- Locks a 250 A drawer to its shelf while its breaker is closed, and keeps the breaker open while the drawer's latch is lifted.
- Datum: the breaker shaft's axis; x right, z up, in mm.
- Drive: a 32 mm disc on the shaft, its centre at (5, 5) when open. A quarter turn takes it through (7, 0) to (5, -5); resetting takes it to (3.5, 6.1).
- Guides: a 6 mm journal, 3.4 long, at (0, 45), and a slot of 16.6 x 3.6 in the tray, z -94 to -92.
- Shelf: top at -100, slots of 20 x 8. Enter it by at least 3 when closed, clear it when open.
- Latch arm: 3 thick, at x = -38.7. Lifted, it stands under the bolt with its top at 13.6.
- Bracket wall: inner face at x = -35, open only above z = 1.5.
- Load: a 150 N pull on the locked drawer.
- Indoors, 1200 a year.

One flat plate does both jobs, so it is laser-cut from 3 mm S355, tumbled and zinc plated, with no bends.

The disc works in a window 37 wide and 32.3 high. The height leaves 0.3 mm of play, so the bolt follows closely; the width lets the disc swing sideways. The upper slot is 6.2 x 17.4: the journal, 10 mm of stroke and 1.2 mm for the reset.

Open, the 16 mm wide tip is 5 mm above the shelf. Closed, it is 5 mm below the shelf's top. Even at reset it stays in the tray's slot, so it can't lose its way.

A pull of 150 N acts 6 mm below the tray: 150 x 6 / (16 x 3² / 6) = 38 MPa.

A wing reaches left to x = -42.7, past the latch arm. Its underside is at 14.5, so with the latch lifted the bolt drops only about 1 mm before it lands. Below the wing the plate stops at x = -30, 5 mm from the bracket's wall.

The model, in CadQuery:

```python
"""Short lock bolt."""

import cadquery as cq

SHAFT_X = 237
TRAY_Z = 6
ECCENTRIC_D, THROW, BOLT_W, BOLT_T, BOLT_GUIDE = 32, 5, 16, 3, 45
RESET_LIFT = 1.2
BOLT_WING = 114.5
LATCH_T = 3
PIVOT_HOLE = 6.2  # width of the guide slot, which slides on the 6 mm journal
SHAFT_Z, LATCH_X = 100, 198.3

half, r, tip, top = BOLT_W / 2, ECCENTRIC_D / 2, TRAY_Z - 1 - SHAFT_Z, BOLT_GUIDE + 2 * THROW + 9
low, high, wing = THROW - r - 8, THROW + r + 10, BOLT_WING - SHAFT_Z
reach = LATCH_X - (LATCH_T + 1) - SHAFT_X

# Corners (x, z, radius)
corners = [
    (-half, tip, 1), (half, tip, 1),
    (half, low, 2), (32, low, 4), (32, high, 4), (half, high, 2),
    (half, top, 4), (-half, top, 4), (-half, high, 2),
    (reach, high, 4), (reach, wing, 1), (-30, wing, 2),
    (-30, low, 8), (-half, tip + 16, 8),
]

bolt = cq.Workplane("XZ").polyline([(x, z) for x, z, _ in corners]).close().extrude(BOLT_T / 2, both=True)
for radius in (8, 4, 2, 1):
    places = [(round(x, 3), round(z, 3)) for x, z, c in corners if c == radius]
    bolt = (
        bolt.edges("|Y")
        .filter(lambda e: (round(e.Center().x, 3), round(e.Center().z, 3)) in places)
        .fillet(radius)
    )

# Window for the eccentric
window_low, window_high = THROW - r - 0.3, THROW + r
window = (
    cq.Workplane("XZ")
    .center((-13 + 24) / 2, (window_low + window_high) / 2)
    .rect(13 + 24, window_high - window_low)
    .extrude(BOLT_T, both=True)
    .edges("|Y")
    .fillet(3)
)

# Guide slot
slot = (
    cq.Workplane("XZ")
    .center(0, BOLT_GUIDE + THROW - RESET_LIFT / 2)
    .slot2D(PIVOT_HOLE + 2 * THROW + RESET_LIFT, PIVOT_HOLE, 90)
    .extrude(BOLT_T, both=True)
)

result = bolt.cut(window).cut(slot)
```
